You're designing the former for a 48 V coil: 2,000 turns of enamelled copper, 0.42 mm over the enamel, running near 90 °C, with a cut-out at 130 °C. The cut-out, 2.4 × 5.4 × 13.5 mm, lies on the winding's upper end, where the outer layers stop 14 mm short for it.

Heights are from the steel floor under the coil. A steel sleeve, 19.05 mm outside and with its top edges chamfered 0.3 mm, stands on that floor and ends at 44 mm; your part rests on its top. A brass tube of 15.88 mm runs up the middle, to 85 mm. There a steel disc, 3.04 mm thick, lies on your part and presses down with 43 N. The surrounding housing has a bore of 33 mm, but only 31.75 mm in the first millimetre above the floor.

Four leads, 0.8 mm over their insulation, rise side by side, 2.54 mm apart, 13.9 mm from the axis, through a notch in the disc. The notch is 11.4 mm wide, begins 12 mm from the axis and is open to the rim. The leads must not touch its edges, the disc must not turn against the coil, and the winding's start has to get out from the innermost layer. 6,000 a year.

Thin insulating walls near 90 °C call for a moulding in glass-filled, flame-rated PBT. The outer halves part along the axis, and a slide from each end forms the bore with 0.5° of draft.

The bore has a step at 44 mm, where the part sits on the sleeve. The barrel follows it outside, 21.7 mm below and 18.7 mm above, so the upper part gains room for copper and walls stay between 0.85 and 1.3 mm. The first four layers of wire level the step. The turns need 2,000 × 0.42² = 353 mm², and the window, filled to 31.7 mm across, has about 460 mm², of which 420 mm² remain beside the room for the cut-out.

The cheeks are 32.25 mm across, clear of the housing, and thicken from 1.4 mm at the rim to 1.6 mm at the upper barrel. The lower one starts 1.5 mm above the floor, 0.5 mm clear of the housing's narrow part. The upper one has a 9.2 mm notch for the leads and a 1.5 mm slot in which the winding's start runs out. A 0.9 mm wall round that notch stands 3 mm high in the disc's notch. It stops the disc turning and keeps all four leads off its edges as they rise. To do so it bridges the slot: a wall left open there, for 1.5 mm, would let the winding's start turn up past the disc's bare edge with only its own insulation. The start is laid into the slot from the winding's side and passes under the bridge, where the cheek's 1.5 mm leaves 0.7 mm over the lead. The outer half on the notch's side forms that passage and draws out through the notch. Further in, the slot is open to the disc above, so the start must be varnished fast, low in its slot and clear of the disc, before the disc goes on.

The model, in build123d:

```python
"""Bobbin. The lower cheek's underside lies on z = 0, which is 1.5 mm above the steel floor."""

import math
from build123d import *

RECESS_DEPTH = 6
FLOOR_T = 3
FLOOR_Z = RECESS_DEPTH + FLOOR_T  # the steel floor's top; this and COIL_Z count from the housing's lower rim
COIL_Z, COIL_D, COIL_H = 10.5, 32.25, 83.5
TUBE_D = 15.875
SLEEVE_D = 19.05
SLEEVE_LENGTH = 44
BORE_DRAFT = 0.5
PLASTIC_FILLET = 0.5
BOBBIN_PLAY = 0.2
BOBBIN_WALL, CHEEK_T, CHEEK_RISE = 1.2, 1.4, 0.2
CHAMBER_H = FLOOR_Z + SLEEVE_LENGTH - COIL_Z  # the sleeve's room in the bobbin, which stands on it
BARREL_D, UPPER_BARREL_D = 21.7, 18.7  # the first four layers of wire level the step
WINDING_D = 31.7
LEAD_NOTCH_X, LEAD_NOTCH_W, START_SLOT_W = 13.1, 9.2, 1.5
SHROUD_WALL = 0.9
SHROUD_H = 3


def section(*points):
    """A half section from (radius, height) corners, to be revolved about Z. A third number rounds that corner."""
    with BuildSketch(Plane.XZ) as sketch:
        Polygon(*[p[:2] for p in points], align=None)
        for r, z, rounding in (p for p in points if len(p) == 3):
            fillet(sketch.vertices().sort_by_distance((r, z, 0))[0], rounding)
    return sketch.sketch


def rise(length, angle):
    return length * math.tan(math.radians(angle))


def cheek(r):
    """Thickness of the bobbin's cheeks at that radius."""
    return CHEEK_T + CHEEK_RISE * (COIL_D / 2 - r) / ((COIL_D - UPPER_BARREL_D) / 2)


def winding_bed(low, high):
    """The bobbin's outside between its cheeks, from radius low at the lower one to high at the upper."""
    lower, upper, step = BARREL_D / 2, UPPER_BARREL_D / 2, CHAMBER_H + BOBBIN_WALL
    return [(low, cheek(low)), (lower, cheek(lower), PLASTIC_FILLET), (lower, step, PLASTIC_FILLET), (upper, step + CHEEK_RISE, PLASTIC_FILLET),
            (upper, COIL_H - cheek(upper), PLASTIC_FILLET), (high, COIL_H - cheek(high))]


def bobbin_bore():
    """The bobbin's inside, from the bottom up: the room of the flux sleeve, then that of the guide tube."""
    chamber, seat = (SLEEVE_D + BOBBIN_PLAY) / 2, (TUBE_D + BOBBIN_PLAY) / 2
    return [(chamber + rise(CHAMBER_H, BORE_DRAFT), 0), (chamber, CHAMBER_H, PLASTIC_FILLET), (seat, CHAMBER_H),
            (seat + rise(COIL_H - CHAMBER_H, BORE_DRAFT), COIL_H)]


def lead_notch(grow=0.0):
    """The way of the four leads, open to the rim."""
    with BuildSketch() as notch:
        with Locations((LEAD_NOTCH_X - grow, 0)):
            RectangleRounded(COIL_D / 4, LEAD_NOTCH_W + 2 * grow, PLASTIC_FILLET + grow, align=(Align.MIN, Align.CENTER))
    return notch.sketch


def lead_ways():
    """The notch, and the slot in which the winding's start runs out to it from the barrel."""
    with BuildSketch(Plane.XY.offset(COIL_H)) as ways:
        add(lead_notch())
        with Locations((UPPER_BARREL_D / 2, -LEAD_NOTCH_W / 2)):
            RectangleRounded(COIL_D / 4, START_SLOT_W, PLASTIC_FILLET, align=(Align.MIN, Align.MIN))
    return ways.sketch


def shroud_plan():
    """The wall round the leads. It bridges the start's slot, and the start passes beneath it."""
    with BuildSketch(Plane.XY.offset(COIL_H)) as plan:
        add(lead_notch(SHROUD_WALL))
        Circle(WINDING_D / 2, mode=Mode.INTERSECT)
        with Locations((LEAD_NOTCH_X, -LEAD_NOTCH_W / 2)):  # a square corner, as the slot leaves it in the cheek
            Rectangle(COIL_D, START_SLOT_W, align=(Align.MIN, Align.MIN), mode=Mode.SUBTRACT)
        add(lead_notch(), mode=Mode.SUBTRACT)
    return plan.sketch


with BuildPart() as bobbin:
    revolve(section((COIL_D / 2, 0), *winding_bed(COIL_D / 2, COIL_D / 2), (COIL_D / 2, COIL_H), *reversed(bobbin_bore())))
    extrude(lead_ways(), amount=-CHEEK_T - CHEEK_RISE, mode=Mode.SUBTRACT)
    extrude(shroud_plan(), amount=SHROUD_H)

result = bobbin.part
```
